A hydraulic cylinder that lifts a subsea arm pushes with 44.6 kN on its lower pivot, and this part is that pivot. The cylinder's eye is 51 mm wide, with two 25 mm bronze bushes of 25 mm bore, and swings between two aluminium cheeks 52 mm apart; the cheeks have 25 mm bores, and recesses outside them, 34 mm wide and 5 mm deep, whose floors are 98 mm apart. It works in seawater, must come out for service, and 30 are made a year.

The pin is a short beam. Each cheek takes 22.3 kN, about 25 mm from the middle of the half load in the eye, so it bends with 0.55 kN m. At 25 mm diameter that is 360 MPa. Stainless 316 would yield; 17-4PH aged to 860 MPa has room and resists seawater.

It is turned from bar, hardened, then ground to 24.96 mm so that it slides through the bores. A groove 2.5 mm wide under the head lets the grinding wheel run out.

The head is 33 mm wide and 5 mm thick, so it fills one recess and ends flush. The tail stops at the other recess's floor and has an M6 thread, 13 mm deep, for a screwed cap; with the cap off, the pin is driven out from its tail. The head also has a hexagon for a 14 mm key, 10 mm deep, over a 13.8 mm bore that goes 3 mm deeper, for the broach's chips.

The pin must come out for service, so the key holds it while the cap's screw, which is set in locking compound, is undone. The head lies flush: with a plain round cup nothing would hold the pin, and the two could turn together. The hexagon is broached before hardening.

The part in build123d (millimetres):

```python
"""Foot pin."""

import math
from build123d import *

PLAY = 0.04  # comes off pins and turned spigots
RELIEF = (0.6, 2.5)  # where a grinding wheel runs out at a shoulder: what it takes off the diameter, and its width
COARSE = {3: 0.5, 4: 0.7, 5: 0.8, 6: 1, 8: 1.25, 10: 1.5}
HEAD, CAP_SCREW = 5, (6, 16)  # pin heads and caps; the screw that draws a cap to its pin
CAP = 33
PLATE = (430, 336, 16)
FORK_TOP = 71
PEDESTAL_TOP = 113
TURRET_W = 108
FOOT_PIN = 25
FOOT_KEY = (14, 10)  # hexagon socket in the pin's head: size and depth
LINK_Z = (2, 23)
OUTSIDE_Y = 61
BOOM = (80, 94)
EAR_Y = (21.2, 33)


def polar(r, angle, about=(0, 0)):
    return about[0] + r * math.cos(math.radians(angle)), about[1] + r * math.sin(math.radians(angle))


WAYS = {"+X": (1, 0, 0), "-X": (-1, 0, 0), "+Y": (0, 1, 0), "-Y": (0, -1, 0), "+Z": (0, 0, 1), "-Z": (0, 0, -1)}


def belt(*wheels):
    """The outline of a belt led anticlockwise round wheels (x, y, r): r > 0 is a boss, r < 0 a hollow, 0 a sharp corner."""
    runs, edges = [], []
    for (x0, y0, r0), (x1, y1, r1) in zip(wheels, (*wheels[1:], wheels[0])):
        way = math.atan2(y1 - y0, x1 - x0) - math.asin((r1 - r0) / math.hypot(x1 - x0, y1 - y0))
        along, right = Vector(math.cos(way), math.sin(way)), Vector(math.sin(way), -math.cos(way))
        runs.append((Vector(x0, y0) + right * r0, Vector(x1, y1) + right * r1, along))
    for (start, end, along), (following, _, _) in zip(runs, (*runs[1:], runs[0])):
        edges.append(Edge.make_line(start, end))
        if (following - end).length > 1e-6:
            edges.append(Edge.make_tangent_arc(end, along, following))
    return Face(Wire(edges))


def outline(*corners):
    """A polygon of corners (x, y) or (x, y, fillet radius), anticlockwise."""
    wheels = []
    for before, corner, after in zip((corners[-1], *corners), corners, (*corners[1:], corners[0])):
        at, r = Vector(*corner[:2]), corner[2] if len(corner) > 2 else 0
        come, go = (at - Vector(*before[:2])).normalized(), (Vector(*after[:2]) - at).normalized()
        centre = at + (go - come).normalized() * (r / math.sqrt((1 + come.dot(go)) / 2))
        wheels.append((centre.X, centre.Y, math.copysign(r, come.cross(go).Z)))
    return belt(*wheels)


def prism(sketch, axis, start, end, mode=Mode.ADD):
    """Extrudes a sketch from start to end along an axis. The sketch lies in (y, z) for X, (x, z) for Y and (x, y) for Z."""
    plane = {"X": Plane.YZ.offset(start), "Y": Plane.XZ.offset(-start), "Z": Plane.XY.offset(start)}[axis]
    return extrude(plane * sketch, amount=end - start, dir=WAYS["+" + axis], mode=mode)


def spin(*section):
    """Revolves a section of (diameter, z) points about Z."""
    return revolve(Face(Wire.make_polygon([(d / 2, 0, z) for d, z in section])), Axis.Z)


def groove(d, floor, start, end):
    """The four section points of a groove in a diameter d."""
    return [(d, start), (floor, start), (floor, end), (d, end)]


def run_out(d, shoulder, way):
    """The section points of a relief, from a shoulder to the ground diameter d."""
    return groove(d, d - RELIEF[0], shoulder, shoulder + way * RELIEF[1])[1:]


def facing(point, way):
    return Location(Plane(point, z_dir=WAYS.get(way, way)))


def holes(points, way, *steps):
    """Holes at points of a face that looks this way; each step is (diameter, depth)."""
    for d, depth in steps:
        with Locations([facing(p, way) for p in points]):
            Cylinder(d / 2, depth, align=(Align.CENTER, Align.CENTER, Align.MAX), mode=Mode.SUBTRACT)


def tapped(d, depth, pitch=None):
    """The steps of a blind tapped hole: the thread, and the core two pitches deeper."""
    pitch = pitch or COARSE[d]
    return (d, depth), (round(d - pitch + 0.01, 1), depth + 2 * pitch)


CAP_THREAD = tapped(CAP_SCREW[0], CAP_SCREW[1] - HEAD + 2)
GRIPS = dict(yaw=PEDESTAL_TOP + PLATE[2] - HEAD - 0.5, post=FORK_TOP + PLATE[2] - 1, fork=FORK_TOP - LINK_Z[0], housing=2 * OUTSIDE_Y, foot=TURRET_W - 2 * HEAD, nose=BOOM[0], jaw=2 * EAR_Y[1])


def hexagon(flats):
    return outline(*[polar(flats / math.sqrt(3), 60 * k) for k in range(6)])


d = FOOT_PIN
grip = GRIPS["foot"]
head = CAP
key = FOOT_KEY
socket = [(key[0] - 0.2, key[1] + 3)]  # bored before the hexagon is broached, and deeper, for the chips
waist = ()
tail = CAP_THREAD

shank = d - PLAY
with BuildPart() as headed:
    spin((0, HEAD), (head - 4, HEAD), (head, HEAD - 2), (head, 0), *run_out(shank, 0, -1), *waist, (shank, 1 - grip), (shank - 1.2, -grip), (0, -grip))
    holes([(0, 0, HEAD)], "+Z", *(socket or tapped(6, 9)))
    holes([(0, 0, -grip)], "-Z", *tail)
    if key:
        prism(hexagon(key[0]), "Z", HEAD - key[1], HEAD, Mode.SUBTRACT)

result = headed.part
```
